Design the elastic layer that spreads the voltage along the insulation of a 35 kV cable, starting from the cut edge of its shield. It must grip insulation of 38.9 to 58.9 mm, and it is stored stretched. Draw it in that stored state.

Positions are from the lug end of the storage core:
- The core is 74 mm outside up to x = 403 mm, then widens by 10 mm in radius over 35 mm.
- A ring of soft putty, 78 mm outside, surrounds the core from x = 340 to 388 mm. Cover it by at least 10 mm at each end, and reach well beyond it on the lug side, where the bare insulation lies.
- An outer rubber sleeve shrinks over this layer and must find no sharp step.

20,000 a year. Service voltage is 20.2 kV to earth.

The job needs rubber that stretches far and has a high permittivity, so I choose EPDM filled to about 22. It is moulded as a smaller tube with tapered ends and opened onto the core.

Stored, it reaches from x = 275 to 408 mm. That covers the putty by 65 mm on the lug side, where the voltage has to spread, and by 20 mm on the other. The last 5 mm lie on the start of the core's taper.

The wall is 1.9 mm on the plain core. The bore is drawn 0.5 mm in radius inside whatever it squeezes, which stands for the grip, and has a 2 mm deep pocket for the putty ring. Outside, the tube rises and falls over 9 mm beside the ring, with 12 mm blends, so the sleeve above passes over a gentle hump.

Each end thins from the outside over its last 9 mm, from the 1.9 mm wall to a lip of 0.6 mm, both as stored. Square ends would stand 1.4 mm above the core, a sharp step where the sleeve above can trap air, and at the lug end that air would lie on live insulation and could discharge. On the same measure the lip stands 0.1 mm above the core. At the other end the core widens under the thinning wall, so the outside stays almost level there.

The part in OpenSCAD (millimetres):

```openscad
// Stress tube.

$fn = 180;

PITCH = 5;
// Outside radii of the storage core, a spiral of plastic ribbon. It leaves 66 and 85 clear inside, for ICEA S-94-649 cable: insulation 38.9 to 58.9, jacket with its folded neutrals to 80
NARROW_R = 37;
WIDE_R = 47;
// Turns of that ribbon, which set where the core's taper begins. The core's winder holds 6 m of ribbon, so the narrow zone is spliced from lengths
LENGTHS = 3;
LENGTH_TURNS = 26.5;
NARROW_TURNS = 1;
TAPER_TURNS = 7;
FIRST_TURN = 3;
TAPER_FROM = FIRST_TURN + (LENGTHS * LENGTH_TURNS + NARROW_TURNS) * PITCH - PITCH / 2;
TAPER_TO = TAPER_FROM + TAPER_TURNS * PITCH;
// each sleeve is drawn GRIP into what it squeezes
WALL = 1.9;
GRIP = 0.5;
LAYER = WALL - GRIP;
BORE_R = NARROW_R - GRIP;
BODY_R = NARROW_R + LAYER;
RAMP = 9;
BLEND = 12;
SWELL = 25;
TUBE_FROM = 275;
TUBE_TO = 408;
// The wall left at each end of the tube, which thins to it over RAMP, so the sleeve above finds no sharp step
LIP = 0.6;
COMPOUND_FROM = 340;
COMPOUND_TO = 388;
COMPOUND_T = 2;
COMPOUND_R = NARROW_R + COMPOUND_T;
BLEND_STEPS = 8;

// The storage core's outside radius at x, over the edges of its turns: narrow, tapered, wide.
function core_r(x) =
    NARROW_R + (WIDE_R - NARROW_R) * min(max((x - TAPER_FROM) / (TAPER_TO - TAPER_FROM), 0), 1);

function lifted(contour, by) = [for (p = contour) [p[0], p[1] + by, p[2]]];

function reversed(list) = [for (i = [len(list) - 1 : -1 : 0]) list[i]];

function unit(v) = v / norm(v);

// The corner p between its neighbours a and b, as an arc of radius r.
function corner(a, p, b, r) =
    r == 0 ? [p] :
    let (
        u = unit(a - p),
        v = unit(b - p),
        half = acos(u * v) / 2,
        centre = p + unit(u + v) * r / sin(half),
        start = p + u * r / tan(half) - centre,
        end = p + v * r / tan(half) - centre
    )
    [for (i = [0 : BLEND_STEPS]) centre + r * unit(start + (end - start) * i / BLEND_STEPS)];

// A closed outline of [x, r, blend] corners, as plain [x, r] points.
function blended(contour) =
    let (n = len(contour), pts = [for (p = contour) [p[0], p[1]]])
    [for (i = [0 : n - 1])
        each corner(pts[(i + n - 1) % n], pts[i], pts[(i + 1) % n], contour[i][2])];

POCKET = [
    [COMPOUND_FROM, NARROW_R, 0],
    [COMPOUND_FROM, COMPOUND_R, 0],
    [COMPOUND_TO, COMPOUND_R, 0],
    [COMPOUND_TO, NARROW_R, 0]
];
HUMP_UP = [[COMPOUND_FROM - RAMP, BODY_R, BLEND], [COMPOUND_FROM, COMPOUND_R + LAYER, BLEND]];
HUMP_DOWN = [[COMPOUND_TO, COMPOUND_R + LAYER, BLEND], [COMPOUND_TO + RAMP, BODY_R, BLEND]];
TAPER_FOOT = [[TAPER_FROM, NARROW_R, SWELL], [TUBE_TO, core_r(TUBE_TO), 0]];
TUBE_BORE = concat([[TUBE_FROM, BORE_R, 0]], lifted(concat(POCKET, TAPER_FOOT), -GRIP));
LUG_END = [[TUBE_FROM, BORE_R + LIP, 0], [TUBE_FROM + RAMP, BODY_R, BLEND]];
// Almost level outside, as the core widens under it
WIDE_END = [[TUBE_TO - RAMP, BODY_R, 0], [TUBE_TO, core_r(TUBE_TO) - GRIP + LIP, 0]];
TUBE_BACK = concat(LUG_END, HUMP_UP, HUMP_DOWN, WIDE_END);

outline = concat(TUBE_BORE, reversed(TUBE_BACK));

rotate([0, 90, 0])
    rotate_extrude()
        polygon([for (p = blended(outline)) [p[1], p[0]]]);
```
